Each of two small servo motors in a robot's forearm drives a toothed belt, and has to be held and shifted to tension it. Positions are from the motor's nominal axis, with x along the belt, in mm.

- Forearm: flat face with an opening 67 along x and 65 high; M4 threads, 9 deep, at (±40, ±12).
- Motor: lies inside, with its face level with the forearm's. Pilot 50, 3 high; flange 6 thick with four 4.5 holes on a 70 circle, at 45 degrees.
- Pulley rim, 52 across, begins 7 above the face.
- Shift: 2 either way along x.
- Belt's working pull at peak: about 61 N, plus tension.
- Enclosed and dry. 2,400 a year.

Because the motor sits behind the face and the pulley in front of it, a flat plate between them is enough. It measures 98 × 64 mm, bridges the 67 mm opening and rests on the forearm at both ends.

Four slots, 4.5 mm wide, give the 2 mm of shift either way; that takes up about 4 mm of belt. Both strands of the belt pull on the plate: tensioned to 61 N each, so that the slack one stays taut at peak, they pull with some 122 N together. Clamping friction holds the setting against that: four M4 screws at only 1 kN each give 400 N at a friction of 0.1, so no separate tensioner is needed.

The motor's screws come through its flange into threads in the plate. In 4 mm of steel an M4 has 5.7 turns, and an M4 × 10 ends flush: 6 mm of flange plus 4. The same 4 mm leaves 3 mm under the pulley's rim.

S235 sheet is laser-cut, tapped and zinc plated. The bore is 50.3 mm, so the pilot drops in freely; the belt sets the position, not the fit.

The part in CadQuery (millimetres):

```python
"""Wrist motor plate."""

import cadquery as cq

PILOT, CIRCLE, SCREW = 50, 70, 4
CLEAR = 4.5
PLATE_SCREWS = [(-40, -12), (-40, 12), (40, -12), (40, 12)]
MOTOR_PLATE_THICK = 4

plate = (
    cq.Workplane("XY")
    .box(98, 64, MOTOR_PLATE_THICK, centered=(True, True, False))
    .edges("|Z")
    .fillet(5)
    .faces(">Z")
    .workplane(origin=(0, 0, MOTOR_PLATE_THICK))
    .hole(PILOT + 0.3)
    .polarArray(CIRCLE / 2, 45, 360, 4)
    .hole(SCREW)
    .pushPoints(PLATE_SCREWS)  # slots, to tension the belt
    .slot2D(4 + CLEAR, CLEAR)
    .cutThruAll()
)

result = plate
```
